Front half of a tiny housing that tilts an aircraft's camera through 90°. Origin on the tilt axis; x along it, y up, z along the line of sight, millimetres.
- Camera module: body 8.2 square, z 1 to 4; barrel 7.7 across, to z 8.5. The picture's horizon must stay true.
- Rear half: glued on at z 0, 15.4 wide, radius 7.3.
- Bearings, in halves that close from above and below: bore 4.1 at x 7.9 to 9.7; bore 3.1 at x −11.7 to −10.1.
- Drive gear: x 10 to 12, on a 4 mm seat with a flat 1.4 from the axis. It gives up to 20 N mm if the camera is held fast.
- A torsion spring, 4.7 inside, surrounds the axis from x −9.9 to −7.8. Its free leg bears on the housing 5.6 below the axis and turns it with up to 2.9 N mm.
- The nose opening is 16.2 wide.
- Our moulds have no side slides; 60,000 a year.

Shafts, spring stop and lens seat all belong to one piece here, so that no joint in the housing can turn the picture against the gear. ABS is stiff enough, since the spring's moment is only 2.9 N mm. If the camera is held fast, the gear twists its trunnion with 20 N mm; the shear stays under 3 MPa, a small part of what ABS bears.

The mould parts through the tilt axis. Both trunnions then come out without side slides, although they point sideways.

The left trunnion is 4 mm thick and carries the gear's flat. The right one steps from 4 to 3 mm, 0.1 mm before its bearing. This shoulder helps to locate the camera sideways, and the thicker part passes through the spring. A peg, 1.4 mm thick, stands 1.5 mm out of the side to catch the spring's leg.

In front, a ring 14 mm across surrounds the lens and reaches 9.5 mm from the axis. Ribs inside stand 0.05 mm from the module's square sides and set its horizon.

CAD program (CadQuery, mm):

```python
"""Camera front."""

import math
import cadquery as cq

DRAFT = 1
LENS_RING, LENS_REACH, DRUM_R, DRUM_W, CASE_WALL = 14, 9.5, 7.3, 15.4, 1.1
TRUNNION_D = 4
TRUNNION_FLAT = 1.4
JOURNAL_D = 3
SENSOR_W = 8.2  # the square body of the camera module
GEAR_X = 10
GEAR_W = 2
FAR_CHEEK_IN, FAR_CHEEK_OUT = 10.1, 11.7  # the right-hand bearing, which stands off to make room for the bias spring
PEG_R = 5.6
PEG_D = 1.4
PEG_L = 1.5


def tan(degrees):
    return math.tan(math.radians(degrees))


def post(root, tip, d, draft=DRAFT):
    """A round boss or core pin along z, d across at its tip."""
    h = abs(tip - root)
    return cq.Solid.makeCone(d / 2 + h * tan(draft), d / 2, h, cq.Vector(0, 0, root), cq.Vector(0, 0, tip - root))


def rod(y, z, x0, x1, d):
    return cq.Workplane("YZ", origin=(x0, y, z)).circle(d / 2).extrude(x1 - x0)


def block(x0, x1, y0, y1, z0, z1):
    return cq.Workplane("XY").box(x1 - x0, y1 - y0, z1 - z0, centered=False).translate((x0, y0, z0))


def drum(wall):
    """The front half of the camera's drum."""
    sides = cq.Workplane("XY").rect(DRUM_W - 2 * wall, 20 - 2 * wall).extrude(8, taper=DRAFT)
    return rod(0, 0, -DRUM_W, DRUM_W, 2 * (DRUM_R - wall)).intersect(sides)


def camera_room(wall=CASE_WALL):
    return drum(wall).union(post(0, LENS_REACH - 1.3, LENS_RING - 2 * wall, 0.6))


def lens_bore():
    return post(4, LENS_REACH - 1, 7.8, 0.5)


inner = DRUM_W / 2 - CASE_WALL

case = (
    cq.Workplane("XZ")
    .polyline([
        (0, 0),
        (LENS_RING / 2 + 0.1, 0),
        (LENS_RING / 2, LENS_REACH),
        (4.9, LENS_REACH),
        (4.05, LENS_REACH - 1),
        (0, LENS_REACH - 1),
    ])
    .close()
    .revolve(360, (0, 0, 0), (0, 1, 0))
    .faces(">Z")
    .edges(cq.selectors.RadiusNthSelector(-1))
    .fillet(0.8)
)
case = case.union(drum(0)).cut(camera_room())
case = case.union(post(LENS_REACH - 1.3, 4, 9.7, 0.5))  # lens seat

# ribs beside the module's square body set the horizon
rib_x0, rib_x1 = SENSOR_W / 2 + 0.05, DRUM_W / 2
rib_root, rib_tip = LENS_REACH - 1.3, 1.3
grow = (rib_root - rib_tip) * tan(0.5)
ribs = (
    cq.Workplane("XY", origin=(0, 0, rib_root))
    .rarray(rib_x0 + rib_x1, 2 * 2.4, 2, 2)
    .rect(rib_x1 - rib_x0 + 2 * grow, CASE_WALL + 2 * grow)
    .extrude(rib_tip - rib_root, taper=0.5)
)
case = case.union(ribs.intersect(camera_room(CASE_WALL / 2))).cut(lens_bore())

# trunnions
case = (
    case.union(rod(0, 0, inner, GEAR_X + GEAR_W, TRUNNION_D))
    .union(rod(0, 0, 0.1 - FAR_CHEEK_IN, -inner, TRUNNION_D))
    .union(rod(0, 0, -FAR_CHEEK_OUT - 0.2, -inner, JOURNAL_D))
)

# the bias spring's peg
peg = rod(-PEG_R, 0, -DRUM_W / 2 - PEG_L, -inner - 0.3, PEG_D).cut(
    block(-DRUM_W / 2 - 0.05, 0, -DRUM_R, 0, -PEG_D, 0)
)
case = case.union(peg)

case = case.edges(">X").chamfer(0.3)
case = case.cut(block(GEAR_X, GEAR_X + GEAR_W, -3, 3, TRUNNION_FLAT, 3))

result = case
```
